We need a small support for the sensors, lamp and signal hub in a low vehicle's deck and the crosshead at its end: 8 per vehicle, 96 a year.

Take the steel wall as y = 0 and the unit's top face as z = 0. The unit hangs below that face, as close as 0.5 to the wall. It is up to 92 wide and 78 deep, 36 high at its screws, and weighs up to 0.52 kg. Two 6.6 mm holes run right through it at x = ±30, y = 58. Fitters reach it only from below, and use M6 x 45 cap screws.

The sensors and the lamp look out through windows in the wall. The lamp's is 110 wide and ends at z = 0; the sensors' reach above it, by 1 in the deck (88 wide) and by 6 at the crosshead (80 wide). The hub has none.

Above z = 0 there is 23 mm of room at the tightest place. The place is dusty and gets the knocks of an unsprung vehicle. The support stays in the vehicle for life.

A unit of half a kilogram needs little strength, but its screws can only be driven from below, and nobody can hold a nut above. The threads therefore belong in the support itself.

It is a flat plate of S355, 90 x 80 x 8, laser-cut and tapped, then welded to the wall along its straight 90 mm edge. A folded bracket would add a bend and gain nothing here.

The weld is a fillet on the upper side only, with a throat of 3: a bead below would hold the unit off the plate or run into the window. It is laid before the wall is built into the vehicle: afterwards as little as 15 mm is left above the plate, too low for a torch. At the crosshead the window leaves only 2 of the edge's 8 mm against the wall, over 80 of its 90, but the fillet lies above it. A knock of ten times the weight of unit and plate, 51 N at 58 mm and 44 N at 40 mm, puts about 35 MPa on that throat.

The screw is 45 long and the unit takes 36, so 9 remain: they fill the 8 mm of thread and stand out by 1. The plate uses 8 of the 23 mm above the unit.

The M6 holes lie at ±30 and 58 from the wall, which leaves 15 to the sides and 22 to the free edge. The two free corners are rounded by 8.

CAD program (OpenSCAD, mm):

```openscad
// Sensor shelf.

$fn = 96;

shelf = [90, 80, 8];
shelf_corner = 8;
shelf_holes = [[-30, 58], [30, 58]];
hole_diameter = 6;
eps = 0.01;

// The shelf seen from above: square corners at y = 0, rounded ones at the far edge.
module outline() {
    hull() {
        translate([-shelf[0] / 2, 0])
            square([shelf[0], shelf[1] - shelf_corner]);
        for (side = [-1, 1])
            translate([side * (shelf[0] / 2 - shelf_corner), shelf[1] - shelf_corner])
                circle(r = shelf_corner);
    }
}

// Round holes through the shelf.
module holes(diameter, points) {
    for (p = points)
        translate([p[0], p[1], -eps])
            cylinder(d = diameter, h = shelf[2] + 2 * eps);
}

difference() {
    linear_extrude(height = shelf[2])
        outline();
    holes(hole_diameter, shelf_holes);
}
```
